A paper testing bench stands on a welded cabinet frame. Six uprights join its lower members to its upper ones. The lower and upper members are 38.1 mm square tube. Heights below are from the top of the lower member.

- The upper member's underside is at 757.0 mm.
- Door hinges fix to the side faces with M5 screws at 87.9, 111.9, 567.9 and 591.9 mm. End panels use the screws at 111.9 and 591.9 mm.
- On the front face, a switchgear plate takes M5 screws at 199.9 and 599.9 mm, and a front panel one at 664.9 mm.
- One upright also earths the frame: a cable lug and its serrated washer, both 10 mm across, sit under an M5 screw at 111.9 mm on a side face.
- All screws go in from outside; nobody can reach behind them.
- Load: 3,500 N straight down, as if the whole bench and a person leaning on it stood on one upright. A door weighs about 4 kg.
- Dry laboratory with paper dust.
- 150 a year.

The upright has to meet 38.1 mm tube at both ends, so I use the same section, 38.1 x 2.1 mm in S235. Its walls then stand over those of its neighbours and the welds run straight. It is sawn square to 757.0 mm.

A 2.1 mm wall is too thin for a useful M5 thread, and there is no access for a nut. Each screw therefore gets a 7 mm hole for a flush rivet nut, with a small lead-in: four in each side face and three in the front.

Every upright carries all eleven holes, although no position uses them all. One part then fits all six places and cannot be mixed up.

The weakest section is at a pair of side holes, with about 260 mm² left. 3,500 N gives 13 MPa there. Powder coating follows once the frame is welded. Powder insulates, so the hole for the earth screw and a 12 mm circle round it are masked and stay bare.

The part in OpenSCAD (millimetres):

```openscad
// Leg.

$fn = 96;

PLATE = 4.76;
TUBE = 38.1;
TUBE_WALL = 2.1;
HALF_TUBE = TUBE / 2;
RIVET_NUT_HOLE = 7;  // M5
LEAD_IN = 0.5;
// turns about the tube's axis, from the front
LEFT = -90;
RIGHT = 90;
FRONT = 0;
SIDES = [-1, 1];
TABLE = 900;
DECK = TABLE - PLATE;
SILL_BOTTOM = 62;
SILL_TOP = SILL_BOTTOM + TUBE;
BEAM_BOTTOM = DECK - TUBE;
HINGE_Z = [200, 680];
HINGE_HOLES = 12;
FASCIA_HOLE_Z = 765;
MOUNTING_HOLES_Z = [300, 700];
eps = 0.01;

// A bore that something fits, with a lead-in.
module seat(d, depth) {
    translate([0, 0, -eps]) {
        cylinder(d = d, h = depth + eps);
        cylinder(r1 = d / 2 + LEAD_IN + eps, r2 = d / 2, h = LEAD_IN + eps);
    }
}

module rounded_square(size, r) {
    offset(r = r) square(size - 2 * r, center = true);
}

module tube(length) {
    linear_extrude(length)
        difference() {
            rounded_square(TUBE, 2 * TUBE_WALL);
            rounded_square(TUBE - 2 * TUBE_WALL, TUBE_WALL);
        }
}

// Seats for rivet nuts in the wall of a frame tube that looks toward face; stations are heights on its axis.
module wall_holes(stations, face) {
    for (z = stations)
        rotate([0, 0, face])
            translate([0, -HALF_TUBE, z])
                rotate([-90, 0, 0])
                    seat(RIVET_NUT_HOLE, 2 * TUBE_WALL);
}

difference() {
    tube(BEAM_BOTTOM - SILL_TOP);
    for (face = [LEFT, RIGHT])
        wall_holes([for (z = HINGE_Z, s = SIDES) z + s * HINGE_HOLES - SILL_TOP], face);
    wall_holes([for (z = concat(MOUNTING_HOLES_Z, [FASCIA_HOLE_Z])) z - SILL_TOP], FRONT);
}
```
